A closed, flexible band carries two cables between a bridge and a moving tool carriage. Each end of the band needs a fitting that holds both band and cables.

Datum: x = 0 at the band's end, with the band toward -x; z = 0 at the cables' centre line.

- Band: 49 × 24 mm outside, 46 × 21 mm inside. A clamp bar presses its lower wall at x = -5 with two M3 screws at y = ±12.
- Cables: two, 4.2 mm across, at y = ±10. A separate block, 12 mm long and 49 mm wide, closes over them from z = 0 upward. Its M3 threads are at x = 4.5, y = ±19, and its M3 × 12 screws come from below.
- Support: a flat face at z = -12, cut away under the clamp bar, with M4 fixings at (18, 9) and (27, -9) and access holes under the cable block's screws.
- The band pulls with less than 6 N.
- 120 a year.

The band needs something to slide over, so one end is a spigot, 46 × 21 mm outside and 10 mm long. It is a channel, open at the top, with 5 mm walls. That leaves 36 mm inside for the cables, and its floor is thick enough for the clamp bar's M3 threads.

Next comes an anvil, 12 mm long, with its top at the cables' centre line. Two half-round grooves of 4.2 mm hold the cables' lower halves. The cable block's screws enter from below in deep counterbores seated at z = -6, which leaves 6 mm of an M3 × 12 in the block.

Behind the anvil a 3 mm floor takes the two M4 screws, and a 4 mm cheek on each side stiffens it. The cheeks start with a 2 mm step, 0.5 mm behind the cable block. It is only a backstop: the block's screws have at most 0.4 mm of play in their 3.4 mm holes, so they stop the block from sliding back before it meets the step. The forces are small, so the shape follows access. I mill it from 6061 in one piece, with 3.5 mm radii inside the channel.

The part in build123d (millimetres):

```python
"""Cross carrier end."""

from functools import cache
from build123d import *

CUTTER_R, TIGHT_R = 3.5, 2.6  # inside corners of milled pockets, and where room is short
CARRIER_T = 24
CROSS_W = 49
CARRIER_WALL = 1.5
END_FLOOR_T = 3
CLAMP_L = 12
CHEEK_L, CHEEK_T, CHEEK_TOP = 34, 4, (2, -2)
COMB_L, COMB_HEEL, COMB_GAP, COMB_PITCH = 47, 5, 6, 17
CROSS_END_SCREWS = ((18, 9), (27, -9))
CROSS_SPIGOT_L = 10
SPIGOT_WALL = 5
BAND_SCREW_EDGE, BAND_SCREW_Y = 5, 12  # from the spigot's tip and its middle
CABLE_D = 4.2
CABLE_PITCH = 20
CLAMP_PLAY = 0.5
CLAMP_SCREW_X, CLAMP_SCREW_Y, CLAMP_SCREW_SEAT = 4.5, 19, -6
CLEAR = {2.5: 2.7, 3: 3.4, 4: 4.5, 5: 5.5, 6: 6.6}
COUNTERBORE = {3: 6.5, 4: 8, 5: 10, 6: 11}
BOTH = (-1, 1)
PX = (1, 0, 0)
UP = (0, 0, 1)
DOWN = (0, 0, -1)


def span(size, middle=0):
    return middle - size / 2, middle + size / 2


def row(count, pitch):
    return [(k - (count - 1) / 2) * pitch for k in range(count)]


def facing(way, points):
    """Places at the points, with their z along way."""
    return [Location(Plane(p, z_dir=way)) for p in points]


def slab(x, y, z, mode=Mode.ADD):
    with Locations((sum(x) / 2, sum(y) / 2, sum(z) / 2)):
        Box(abs(x[1] - x[0]), abs(y[1] - y[0]), abs(z[1] - z[0]), mode=mode)


def pad(plane, u, v, w, radius, mode=Mode.ADD):
    """A rectangle u by v with round corners on the plane, extruded from w[0] to w[1]."""
    with BuildSketch(plane.offset(w[0])) as outline:
        with Locations((sum(u) / 2, sum(v) / 2)):
            RectangleRounded(u[1] - u[0], v[1] - v[0], radius)
    extrude(outline.sketch, amount=w[1] - w[0], dir=plane.z_dir, mode=mode)


def pocket(plane, u, v, w, radius=CUTTER_R):
    pad(plane, u, v, w, radius, Mode.SUBTRACT)


def profile(plane, corners, w, mode=Mode.ADD):
    """An outline of (u, v) or (u, v, radius) corners on the plane, extruded from w[0] to w[1]."""
    with BuildSketch(plane.offset(w[0])) as outline:
        Polygon(*[c[:2] for c in corners], align=None)
        for u, v, radius in (c for c in corners if len(c) == 3):
            fillet(outline.vertices().sort_by_distance((u, v, 0))[0], radius)
    extrude(outline.sketch, amount=w[1] - w[0], dir=plane.z_dir, mode=mode)


def symmetric(half):
    return [*half, *[(-c[0], *c[1:]) for c in reversed(half)]]


@cache
def turned(*outline):
    """A solid of (radius, z) corners about z."""
    with BuildPart() as part:
        with BuildSketch(Plane.XZ):
            Polygon((0, outline[0][1]), *[c for c in outline if c[0]], (0, outline[-1][1]), align=None)
        revolve(axis=Axis.Z)
    return part.part


def bore(face, points, *outline, mode=Mode.SUBTRACT):
    shape = turned(*outline)
    with Locations(*facing(face, points)):
        add(shape, mode=mode)


def drill(face, points, d, depth, blind=False):
    """Holes in the face that looks along `face`; a blind one ends in the drill's point."""
    bore(face, points, (d / 2, 0), (d / 2, -depth), (0, -depth - 0.3 * d * blind))


def counterbore(face, points, d, sink, depth):
    bore(face, points, (COUNTERBORE[d] / 2, 0), (COUNTERBORE[d] / 2, -sink), (CLEAR[d] / 2, -sink), (CLEAR[d] / 2, -depth))


CLAMP_SCREWS = [(CLAMP_SCREW_X, s * CLAMP_SCREW_Y) for s in BOTH]
width = CROSS_W
spigot = CROSS_SPIGOT_L
screws = CROSS_END_SCREWS
comb = False

under, spigot_w, spigot_t = -CARRIER_T / 2, width - 2 * CARRIER_WALL, CARRIER_T - 2 * CARRIER_WALL
sole = under - END_FLOOR_T * comb
floor = sole + END_FLOOR_T
with BuildPart() as part:
    slab((-COMB_HEEL, COMB_L) if comb else (0, CHEEK_L), span(width), (sole, floor))
    cheek_x, channel_y = CLAMP_L + CLAMP_PLAY, spigot_w / 2 - SPIGOT_WALL
    profile(Plane.XZ, [(0, floor), (CHEEK_L, floor), (CHEEK_L, CHEEK_TOP[1]), (cheek_x, CHEEK_TOP[0]), (cheek_x, 0), (0, 0)], span(width))
    pocket(Plane.XY, (CLAMP_L, COMB_L), span(width - 2 * CHEEK_T), (floor, CHEEK_TOP[0]))  # round corners
    slab((CLAMP_L, CHEEK_L), span(width - 2 * CHEEK_T), (0, CHEEK_TOP[0]), Mode.SUBTRACT)
    profile(Plane.YZ, symmetric([(spigot_w / 2, -spigot_t / 2), (spigot_w / 2, spigot_t / 2), (channel_y, spigot_t / 2),
                                 (channel_y, SPIGOT_WALL - spigot_t / 2, CUTTER_R)]), (-spigot, 0))
    for y in row(3, COMB_PITCH) if comb else ():  # teeth for cable ties
        pocket(Plane.XY, span(2 * COMB_GAP, COMB_L), span(COMB_GAP, y), (sole, floor), TIGHT_R)
    drill(PX, [(CLAMP_L, y, 0) for y in span(CABLE_PITCH)], CABLE_D, CLAMP_L)
    drill(DOWN, [(BAND_SCREW_EDGE - spigot, s * BAND_SCREW_Y, -spigot_t / 2) for s in BOTH], 3, SPIGOT_WALL)
    counterbore(DOWN, [(*p, sole) for p in CLAMP_SCREWS], 3, CLAMP_SCREW_SEAT - sole, -sole)
    drill(UP, [(*p, floor) for p in screws], CLEAR[4], END_FLOOR_T)

result = part.part
```
